The screen on the front of a dredging hood comes off for cleaning, and this part gives its screws something to hold in along one edge. The hood is a 4 mm steel shell, with end plates 884 mm apart inside. The screen is 3 mm thick and has eight 9 mm holes for M8 × 12 screws, at 104.5 mm pitch about the middle, 15.1 mm in from the shell's outer corner. The part lies behind the screen, flush with its seat and along the shell's edge. When the machine drives into an obstacle, up to 2 kN presses on this edge of the screen. It lives in silt and fresh water and is unscrewed often. Two go on each machine, 120 a year.

A lip folded from the 4 mm shell would give an M8 thread only three turns, which would soon strip with frequent cleaning. A separate bar, 8 mm thick, gives M8 more than six turns, and a 12 mm screw through the screen just passes it.

The bar is S235 like the shell, so it welds easily. It is 22 mm wide, which puts the screws on its centre line when its edge lies against the shell, and leaves 7 mm of steel beside each thread. At 884 mm it runs from end plate to end plate and stiffens the free edge of the shell over its whole length.

The blank is laser-cut and welded in first. Only then are the eight holes drilled and tapped in a jig. A long weld on one side pulls such a bar out of line, and the screen's holes allow just 0.5 mm each way.

CAD program (OpenSCAD, mm):

```openscad
// Grille bar.

$fn = 96;

HOOD_W = 900;
END_T = 8;
HOOD_IN = HOOD_W - 2 * END_T;
GRILLE_SCREWS = 8;
GRILLE_PITCH = 104.5;
BAR_W = 22;
BAR_T = 8;
eps = 0.01;

function row(count, pitch) = [for (k = [0 : count - 1]) (k - (count - 1) / 2) * pitch];

module bar() {
    difference() {
        translate([-BAR_W / 2, -HOOD_IN / 2, -BAR_T])
            cube([BAR_W, HOOD_IN, BAR_T]);
        for (y = row(GRILLE_SCREWS, GRILLE_PITCH))
            translate([0, y, -BAR_T - eps])
                cylinder(r = 4, h = BAR_T + 2 * eps);  // M8
    }
}

bar();
```
